On a camera quadcopter one part carries both rotors of a side; the same part, turned half round, serves the other side. 100,000 a year. Right side, mm from mid-body: x aft, y right, z up from the floor.

- Motors at (±41, 40): cans 8.5 × 20, tops at z 23.5, fitted from below, each pulling up 0.37 N. The aft one turns clockwise and must be marked.
- Body side at y 18, open 34.6 wide up to z 19.8, to be closed. Inside it: a 1 mm rim up to z 6.8; keys 2.5 wide at x ±8 and posts, both up to z 9.9; post holes at (±12.1, 16.1); a bay wall at y 14.2; a deck at z 13.1.
- Pods close the motors from below up to z 18.7, with screws at (±30.4, 40).
- Guards: spring rings, bore 10.5, z 19.7 to 22.7; a 2 mm peg enters the part at (±47.8, 40), and another passes beside it at (±41, 46.8).
- Two 0.8 mm leads per motor reach the body with plugs already fitted, above a cover 1.2 thick.

Thrust acts 33 mm to the side of the arm's root, so each L-shaped arm is twisted by 0.37 × 33 = 12 N mm. The leads need a channel open below, because their plugs are already on, and an open section twists easily. I make the arm 5.3 × 6.2 mm with 1.65 mm walls, 1.35 mm beside the cover, and a 1.7 mm roof; the twist stays below 1°.

Moulding in ABS joins two arms and a 1.8 mm panel in one piece, symmetrical except for the dimple that marks the clockwise motor. Each can is pushed up to a shoulder, past six crush ribs 8.35 mm across, so thrust needs no fastener. Two 0.4 mm lugs on the 10.7 mm boss hold the guard's ring.

At each root two ribs straddle the body's key and hook behind its rim. A foot 3.2 mm high fills the space between post and deck and takes the screw.

The model, in FreeCAD:

```python
"""Side frame. The right frame; turned about, the left one. Its faces lean away from the arms' underside."""

import FreeCAD as App
import Part
from FreeCAD import Vector
from math import copysign, radians, sin, tan

WALL = 1
DRAFT = 1  # outer walls
FINE_DRAFT = 0.6  # ribs, bosses and deep walls
PLAY = 0.1
LEAD_IN = 0.3
CORNER_R = 0.3  # inside corners
MOTOR_X, MOTOR_Y = 41, 40
MOTOR_D = 8.5
MOTOR_NOSE_D = 3
MOTOR_TOP = 23.5
PILOT_D, CLEAR_D, BOSS_D = 1.1, 1.6, 3.2
BODY_X = 24  # half length
BODY_Y = 18  # half width over the chamfers
BELLY_Z, SEAM_Z, CROWN_Z = 4, 6.8, 25.6
ARCH_R = 66
FLOOR_Z = BELLY_Z + WALL
CELL_W = 25
CELL_T = 7.5
CELL_SWELL = 0.6
BAY_Y, BAY_WALL = CELL_W / 2 + 0.5, 1.2
BAY_TOP = FLOOR_Z + CELL_T + CELL_SWELL
PANEL_X, PANEL_Z, PANEL_CROWN, PANEL_T, PANEL_R, PANEL_EDGE = 19.2, 5.8, 22, 1.8, 2.2, 1
PANEL_Y = BODY_Y + PANEL_T
ARM_X, ARM_Z, ARM_W, ARM_H = 8, 9.9, 5.3, 6.2
BEND_OUT_R, BEND_IN_R, ARM_EDGE_R = 3.2, 1.5, 0.7
FLARE = [(-0.3, 2.5), (0.5, 1.35), (1.7, 0.5), (3.5, -0.15)]  # distance from the panel, and height over the arm
CHANNEL_W = 2
COVER_W = 2.6
COVER_T = 1.2
ARM_ROOF = 1.7
ROOT_Y, ROOT_RIB, TOE_Z = BAY_Y + BAY_WALL + PLAY, 1.2, FLOOR_Z + CORNER_R
FRAME_SCREW_X, FRAME_SCREW_Y, FOOT_END = 12.1, 16.1, 13.8
NECK_X, NECK_W, NECK_TOP = 25.3, 9.4, 17.9
STEP_X, LID_X, LID_END, LID_TOP = 33.2, 35.6, 50.5, 19.7
MOTOR_BOSS_D, MOTOR_BOSS_R = 10.7, 1.2
LUG_ANGLES, LUG_SPAN, LUG_OUT, LUG_Z = (135, 315), 24, 0.4, 22.85  # the guard snaps under two lugs
POD_SCREW_X = 30.4
MARK_D, MARK_DEPTH = 1, 0.3  # clockwise propellers and their motor bosses carry dimples
SPIGOT_Z, SEAT_L, CRUSH_RIBS, CRUSH_D, MOTOR_GRIP = 14.5, 2.8, 6, 1, 0.15
POD_W = 11.2
POD_WALL = 1.1
POD_TOP = LID_TOP - WALL
POD_SEAM = [(STEP_X, ARM_Z), (STEP_X + 0.3, NECK_TOP - 1.3), (LID_X + 0.4, POD_TOP)]
RING_H = 3
GUARD_PEG_R = 6.8
GUARD_PEG_D = 2
ORIGIN, X_DIR, Z_DIR = Vector(0, 0, 0), Vector(1, 0, 0), Vector(0, 0, 1)


def lean(height, angle=FINE_DRAFT):
    return height * tan(radians(angle))


def outline(points, radii=None):
    """A closed wire through the points, with a radius for each corner."""
    count = len(points)
    radii = radii or [0] * count
    corners = []
    for i, (point, radius) in enumerate(zip(points, radii)):
        if radius:
            back = (points[i - 1] - point).normalize()
            ahead = (points[(i + 1) % count] - point).normalize()
            half = back.getAngle(ahead) / 2
            run = radius / tan(half)
            middle = point + (back + ahead).normalize() * (radius / sin(half) - radius)
            corners.append((point + back * run, middle, point + ahead * run))
        else:
            corners.append((point, point, point))
    edges = []
    for i, corner in enumerate(corners):
        if radii[i]:
            edges.append(Part.Arc(*corner).toShape())
        edges.append(Part.LineSegment(corner[2], corners[(i + 1) % count][0]).toShape())
    return Part.Wire(edges)


def prism_x(points, start, end):
    """A prism along x over (y, z) points."""
    return Part.Face(outline([Vector(start, y, z) for y, z in points])).extrude(Vector(end - start, 0, 0))


def prism_y(points, start, end):
    """A prism along y over (x, z) points."""
    return Part.Face(outline([Vector(x, start, z) for x, z in points])).extrude(Vector(0, end - start, 0))


def edges_above(shape, z):
    """The edges that lie wholly at this height or higher."""
    return [e for e in shape.Edges if min(v.Z for v in e.Vertexes) > z - 0.01]


def rectangle(z, length, width, x, y):
    """The counterclockwise corners of a level rectangle about (x, y), and their radii."""
    signs = [(-1, -1), (1, -1), (1, 1), (-1, 1)]
    return [Vector(x + i * length / 2, y + j * width / 2, z) for i, j in signs], [0] * 4


def drafted(plan, height, angle=FINE_DRAFT):
    """A level plan extruded up or down, narrowing on its way; with a negative angle it widens."""
    points, radii = plan
    inset = lean(abs(height), angle)
    far_points, far_radii = [], []
    for i, (point, radius) in enumerate(zip(points, radii)):
        before = (point - points[i - 1]).normalize()
        after = (points[(i + 1) % len(points)] - point).normalize()
        turn = before.cross(after).z
        far_points.append(point + (after - before) * (inset / turn) + Vector(0, 0, height))
        far_radii.append(radius - copysign(inset, turn) if radius else 0)
    return Part.makeLoft([outline(points, radii), outline(far_points, far_radii)], True, True)


def elbow(z, width, start, end):
    """The plan of an arm, of its channel or of its cover, from y = start to x = end."""
    half, inset = width / 2, (ARM_W - width) / 2
    outer, inner = (ARM_X - half, MOTOR_Y + half), (ARM_X + half, MOTOR_Y - half)
    points = [(outer[0], start), (inner[0], start), inner, (end, inner[1]), (end, outer[1]), outer]
    return [Vector(x, y, z) for x, y in points], [0, 0, BEND_IN_R + inset, 0, 0, BEND_OUT_R - inset]


def flare_section(out, grow):
    half, top = ARM_W / 2 + grow, ARM_H + grow
    points = [(-half, 0), (half, 0), (half - lean(top, DRAFT), top), (-half + lean(top, DRAFT), top)]
    radius = ARM_EDGE_R + max(grow, 0) / 2
    return outline([Vector(ARM_X + x, PANEL_Y + out, ARM_Z + z) for x, z in points], [0, 0, radius, radius])


def head_plan(z, end, inset=0, radius=0):
    """The plan of the neck, which widens into the pod's lid."""
    neck, lid = NECK_W / 2 - inset, POD_W / 2 + 0.2 - inset
    side = [(NECK_X + inset, neck), (STEP_X - 0.4, lid), (end, lid)]
    points = [Vector(x, MOTOR_Y - y, z) for x, y in side] + [Vector(x, MOTOR_Y + y, z) for x, y in reversed(side)]
    return points, [radius, 0, radius, radius, 0, radius]


def wire_channel():
    """The way of the leads through the rear arm and the panel, with a ledge for its cover."""
    height = ARM_H - ARM_ROOF
    channel = drafted(elbow(ARM_Z, CHANNEL_W, ROOT_Y - 1, NECK_X + 2), height)
    channel = channel.makeFillet(CORNER_R, [e for e in edges_above(channel, ARM_Z + height)
                                            if e.CenterOfMass.y > ROOT_Y and e.CenterOfMass.x < NECK_X + 1])
    ledge = Part.Face(outline(*elbow(ARM_Z, COVER_W, ROOT_Y - 1, NECK_X + 2))).extrude(Vector(0, 0, COVER_T))
    return channel.fuse(ledge).removeSplitter()


def rear_arm():
    """The rear right arm with its root, still without the wire channel."""
    motor = Vector(MOTOR_X, MOTOR_Y, 0)
    across, in_panel = (MOTOR_Y - POD_W, MOTOR_Y + POD_W), BODY_Y + PANEL_T / 3

    arm = drafted(elbow(ARM_Z, ARM_W, in_panel - PLAY, NECK_X + 0.5), ARM_H)
    arm = arm.makeFillet(ARM_EDGE_R, [e for e in edges_above(arm, ARM_Z + ARM_H)
                                      if e.CenterOfMass.y > PANEL_Y and e.CenterOfMass.x < NECK_X])
    arm = arm.fuse(Part.makeLoft([flare_section(*row) for row in FLARE], True, False, False, 8))

    # neck, step and the pod's lid
    head = drafted(head_plan(ARM_Z, LID_END, radius=1), LID_TOP - ARM_Z + 1)
    head = head.common(prism_y([(NECK_X - 1, ARM_Z), (LID_END + 1, ARM_Z), (LID_END + 1, LID_TOP), (LID_X, LID_TOP),
                                (STEP_X + 0.2, NECK_TOP), (NECK_X - 1, NECK_TOP)], *across))
    head = head.makeFillet(0.5, edges_above(head, NECK_TOP))
    head = head.cut(prism_y([*POD_SEAM[::-1], (STEP_X, ARM_Z - 1), (LID_END + 1, ARM_Z - 1), (LID_END + 1, POD_TOP)], *across))
    hollow = drafted(head_plan(ARM_Z, LID_X, WALL + PLAY, 2 * CORNER_R), NECK_TOP - WALL - ARM_Z)
    hollow = hollow.makeFillet(CORNER_R, edges_above(hollow, NECK_TOP - WALL))
    arm = arm.fuse(head.cut(hollow)).removeSplitter()

    rib_y = POD_W / 2 - POD_WALL + PLAY - WALL / 2  # ribs that enter the pod and stiffen the lid
    over_ribs = prism_y([(NECK_X, NECK_TOP - 0.5), (STEP_X + 0.6, NECK_TOP - 0.5), (LID_X + 0.2, LID_TOP - 0.5), (NECK_X, LID_TOP)], *across)
    for side in (-1, 1):
        rib = drafted(rectangle(SPIGOT_Z, 4.8, WALL, STEP_X + 1, MOTOR_Y + side * (rib_y - PLAY / 2)), POD_TOP - SPIGOT_Z + 0.2, -FINE_DRAFT)
        arm = arm.fuse(rib.cut(over_ribs))
        arm = arm.fuse(Part.makeBox(3.6, WALL, 1.8, Vector(MOTOR_X + 5.6 - 1.8, MOTOR_Y + side * rib_y - WALL / 2, POD_TOP - 1.8)))
    screw, post_h = Vector(POD_SCREW_X, MOTOR_Y, ARM_Z), NECK_TOP - ARM_Z - WALL / 2
    arm = arm.fuse(Part.makeCone(BOSS_D / 2, BOSS_D / 2 + lean(post_h), post_h, screw))
    arm = arm.cut(Part.makeCylinder(PILOT_D / 2, NECK_TOP - WALL - ARM_Z, screw))  # cored to the roof

    # motor boss: the guard's seat outside, the can's seat and shoulder inside
    bore, seat, nose = (MOTOR_D + PLAY) / 2, MOTOR_BOSS_D / 2, MOTOR_NOSE_D / 2 + 0.5
    seat_top = LID_TOP + RING_H - 0.2
    crown_h = MOTOR_TOP + WALL - seat_top
    boss = Part.makeCylinder(seat, seat_top - POD_TOP, motor + Vector(0, 0, POD_TOP))
    boss = boss.fuse(Part.makeCone(seat, seat - lean(crown_h, 5), crown_h, motor + Vector(0, 0, seat_top)))
    boss = boss.makeFillet(MOTOR_BOSS_R, edges_above(boss, MOTOR_TOP + WALL))
    arm = arm.fuse(boss).removeSplitter()
    rib_top = MOTOR_TOP - CORNER_R
    lug = [(seat - 0.5, LUG_Z), (seat + LUG_OUT, LUG_Z), (seat + LUG_OUT, LUG_Z + 0.25), (seat - 0.5, LUG_Z + 1.35)]
    lug = Part.Face(outline([motor + Vector(r, 0, z) for r, z in lug]))
    for angle in LUG_ANGLES:
        arm = arm.fuse(lug.rotated(motor, Z_DIR, angle - LUG_SPAN / 2).revolve(motor, Z_DIR, LUG_SPAN))
    can = [(0, POD_TOP), (bore + LEAD_IN, POD_TOP), (bore + 0.02, POD_TOP + LEAD_IN), (bore, rib_top - SEAT_L), (bore, rib_top), (bore - CORNER_R, MOTOR_TOP),
           (nose, MOTOR_TOP), (nose, MOTOR_TOP + 2), (0, MOTOR_TOP + 2)]
    arm = arm.cut(Part.Face(outline([motor + Vector(r, 0, z) for r, z in can])).revolve(motor, Z_DIR, 360))
    foot = motor + Vector((MOTOR_D - MOTOR_GRIP + CRUSH_D) / 2, 0, rib_top - SEAT_L + 0.6)
    crush_rib = Part.makeCylinder(CRUSH_D / 2, SEAT_L - 0.3, foot)
    crush_rib = crush_rib.fuse(Part.makeCone(CRUSH_D / 4, CRUSH_D / 2, 0.6, foot - Vector(0, 0, 0.6)))  # lead-in
    for i in range(CRUSH_RIBS):
        arm = arm.fuse(crush_rib.rotated(motor, Z_DIR, i * 360 / CRUSH_RIBS))
    arm = arm.cut(Part.makeCylinder((GUARD_PEG_D + PLAY) / 2, WALL + 2, Vector(MOTOR_X + GUARD_PEG_R, MOTOR_Y, POD_TOP - 1)))

    # root: a foot for the screw, and two ribs whose toes stand behind the bottom shell's rim
    half, rim = COVER_W / 2 + ROOT_RIB, BODY_Y - WALL - PLAY / 2
    root_w, root_mid = in_panel - ROOT_Y, (ROOT_Y + in_panel) / 2
    arm = arm.fuse(drafted(rectangle(ARM_Z, FOOT_END - ARM_X + half, root_w, (FOOT_END + ARM_X - half) / 2, root_mid), BAY_TOP - ARM_Z))
    arm = arm.cut(Part.makeCylinder(CLEAR_D / 2, BAY_TOP - ARM_Z, Vector(FRAME_SCREW_X, FRAME_SCREW_Y, ARM_Z)))
    toes = drafted(rectangle(ARM_Z, 2 * half, root_w, ARM_X, root_mid), TOE_Z - ARM_Z)
    tip = min([e for e in toes.Edges if e.CenterOfMass.z < TOE_Z + 0.01], key=lambda e: e.CenterOfMass.y)
    toes = toes.makeChamfer(LEAD_IN, [tip])
    groove = [(rim - LEAD_IN, TOE_Z), (rim, TOE_Z + LEAD_IN), (rim, SEAM_Z + PLAY), (PANEL_Y, SEAM_Z + PLAY), (PANEL_Y, TOE_Z)]
    toes = toes.cut(prism_x(groove, ARM_X - ARM_W, ARM_X + ARM_W))
    return arm.fuse(toes).removeSplitter()


up, down = lean(CROWN_Z - ARM_Z), lean(ARM_Z - BELLY_Z)

# panel
arch_z, arch_r = CROWN_Z - ARCH_R, ARCH_R - CROWN_Z + PANEL_CROWN
arch_end = arch_z + (arch_r ** 2 - BODY_X ** 2) ** 0.5
left, right = Vector(-BODY_X, BODY_Y, arch_end), Vector(BODY_X, BODY_Y, arch_end)
arch = Part.Arc(left, Vector(0, BODY_Y, PANEL_CROWN), right).toShape()
below = Part.makePolygon([right, Vector(BODY_X, BODY_Y, BELLY_Z), Vector(-BODY_X, BODY_Y, BELLY_Z), left])
frame = Part.Face(Part.Wire([arch] + below.Edges)).extrude(Vector(0, PANEL_T + 1, 0))
end = [(PANEL_X + lean(ARM_Z - PANEL_Z), PANEL_Z), (PANEL_X - up, CROWN_Z)]
frame = frame.common(prism_y(end + [(-x, z) for x, z in end[::-1]], BODY_Y - 1, PANEL_Y + 2))
frame = frame.makeFillet(PANEL_R, [e for e in frame.Edges if e.BoundBox.YLength > PANEL_T])
frame = frame.common(prism_x([(BODY_Y - 1, BELLY_Z), (PANEL_Y + down, BELLY_Z), (PANEL_Y - up, CROWN_Z), (BODY_Y - 1, CROWN_Z)], -BODY_X, BODY_X))
frame = frame.makeFillet(PANEL_EDGE, [e for e in frame.Edges if min(v.Y for v in e.Vertexes) > PANEL_Y - 0.5])
frame = frame.common(prism_x([(BODY_Y + down, BELLY_Z), (PANEL_Y - down, BELLY_Z), (PANEL_Y + up, CROWN_Z), (BODY_Y + up, CROWN_Z), (BODY_Y, ARM_Z)], -BODY_X, BODY_X))
frame = frame.common(prism_y([(down - PANEL_X, BELLY_Z), (PANEL_X - down, BELLY_Z), (PANEL_X + up, CROWN_Z), (-PANEL_X - up, CROWN_Z)], 0, BODY_X))

arm = rear_arm()
frame = frame.fuse(arm).fuse(arm.mirror(ORIGIN, X_DIR)).removeSplitter()

# open below, so that the leads are laid in with their plugs on
ways = wire_channel().fuse(drafted(rectangle(ARM_Z, COVER_W, 2 * (PANEL_Y - ROOT_Y), ARM_X, BODY_Y), -ARM_Z, -FINE_DRAFT))
frame = frame.cut(ways).cut(ways.mirror(ORIGIN, X_DIR))
frame = frame.cut(Part.makeCylinder(MARK_D / 2, MARK_DEPTH, Vector(MOTOR_X - 3, MOTOR_Y, MOTOR_TOP + WALL - MARK_DEPTH)))

result = frame.removeSplitter()
Part.show(result)
```
